- Job: one of two brackets that carry a shelf with a hydraulic valve bank behind the turret of a rock breaker.
- Datum: the vertical rear edge of a turret cheek, a steel plate 31.75 mm thick. The bracket starts on this edge.
- The shelf is 12.7 mm thick and lies from 180 to 350 mm behind the edge. It is cut to fit between the two brackets, with its top level with theirs.
- The cheek's edge runs on for at least 50 mm above the shelf's top and more than 100 mm below it.
- Load: bank and shelf weigh 50 kg together, centred 265 mm behind the edge and shared by two brackets. Allow five times that for the hammer's shocks.
- Outdoors, in rain and rock dust.
- 80 a year.

A short cantilever with a modest load needs no more than a flat bar. It is laser-cut from 12.7 mm S355 plate, 350 mm long, so it ends level with the shelf's rear edge and supports the shelf over its whole depth.

The height is 60 mm. With the shock allowance each bracket sees 50 x 9.81 x 5 / 2 x 0.265 = 325 N m at the cheek. Over a section modulus of 12.7 x 60² / 6 = 7,620 mm³ that is 43 MPa, low enough for a welded root that shakes all day.

The thickness matches the shelf, so the fillet welds between them suit both plates, and the bracket's end fits on the cheek's 31.75 mm edge. The rims of both side faces are broken by 0.5 mm, because paint pulls thin on a sharp cut edge. The two 12.7 mm long corner edges at the free end belong to neither rim and would stay sharp, so they are broken by 0.5 mm too.

The part in FreeCAD (millimetres):

```python
"""Shelf arm: X along the bar, Y up, Z through its thickness.

The origin is in the middle of one side face; the end at X = 175 stands on the cheek's edge.
"""

import FreeCAD as App
import Part
from FreeCAD import Vector

T13 = 12.7
EDGE_BREAK = 0.5  # ground at 45 degrees off the rims of both side faces and the corners of the free end before painting
CHEEK_HEEL = -335
SHELF_X = 600
SHELF_W = 170
SHELF_T = T13
SHELF_ARM_H = 60


def plate_rims(shape):
    """The edges of the lowest and the highest face."""
    box = shape.BoundBox
    return [e for e in shape.Edges
            if min(e.CenterOfMass.z - box.ZMin, box.ZMax - e.CenterOfMass.z) < 0.01]


def break_edges(shape, edges, size):
    """A size of 0 leaves the plate as it is cut."""
    return shape.makeChamfer(size, edges) if size else shape


edge = EDGE_BREAK
length = SHELF_X + SHELF_W / 2 + CHEEK_HEEL
width = SHELF_ARM_H
t = SHELF_T

plate = Part.makeBox(length, width, t, Vector(-length / 2, -width / 2, 0))
free_corners = [e for e in plate.Edges
                if abs(e.CenterOfMass.z - t / 2) < 0.01 and e.Length < t + 0.01
                and e.CenterOfMass.x < 0]
plate = break_edges(plate, plate_rims(plate) + free_corners, edge)  # all but the corners of its welded end

result = plate
Part.show(result)
```
